When a robot joint loses power, a spring lifts this pin into the path of a ratchet on the motor shaft, and the joint stops. Heights count from the motor casing's rear face.

- Guide: a hardened bush, bore 6, from −9 to −2 mm. The motor's windings begin at −11.5 mm.
- Ratchet: 5.5 to 8 mm high. Its teeth are 3.5 to 4 mm deep, and their tips pass 3 mm from the pin's axis.
- Stroke 3 mm. Held down, the pin must clear the ratchet.
- A coil spring, 8 mm outside, stands on the bush round the pin and lifts with about 3 N. A 3 mm plunger presses the pin down from above.
- A clutch limits the blow to about 400 N sideways.
- A tooth must not be able to push the pin back down.
- 3000 a year.

The pin gets struck and must still slide, so it is turned from O1 tool steel, hardened, and ground on the stem.

The stem is 5.95 mm for free running in the bush. It carries a collar 11 mm across and 3 mm high, which reaches 2.5 mm past the tooth tips and gives the spring its seat. Held down, the collar's top is at 4.5 mm, 1 mm below the ratchet. Lifted, it covers 2 mm of the tooth's height.

With a 12.5 mm stem, 6 mm still sit in the bush when the pin is up, and the end stays 0.5 mm off the windings when it is down. The blow acts about 8.5 mm above the bush: 400 × 8.5 / 20.7 = 164 MPa in the stem, which is easy for hardened steel. A 0.5 mm radius under the collar softens the corner. The collar's top edge is broken by only 0.1 mm, because a larger chamfer would let a tooth cam the pin down.

The part in CadQuery (millimetres):

```python
"""Catch pin. z = 0 on the motor casing's rear face. The collar's edge is only just broken, so that a tooth can't cam it back."""

import cadquery as cq


class PIN:
    stem = 6
    play = 0.05
    stem_length = 12.5
    collar = 11
    collar_z = 1.5
    collar_high = 3
    edge = 0.1
    root = 0.5


stem, low = (PIN.stem - PIN.play) / 2, PIN.collar_z

collar = (
    cq.Workplane("XY", origin=(0, 0, low))
    .circle(PIN.collar / 2)
    .extrude(PIN.collar_high)
    .faces(">Z").edges().chamfer(PIN.edge)
)
pin = (
    cq.Workplane("XY", origin=(0, 0, low - PIN.stem_length))
    .circle(stem)
    .extrude(PIN.stem_length)
    .faces("<Z").edges().chamfer(0.3)
    .union(collar)
    .faces("%PLANE").faces(">Z[1]")
    .edges(cq.selectors.RadiusNthSelector(0))
    .fillet(PIN.root)
)

result = pin
```
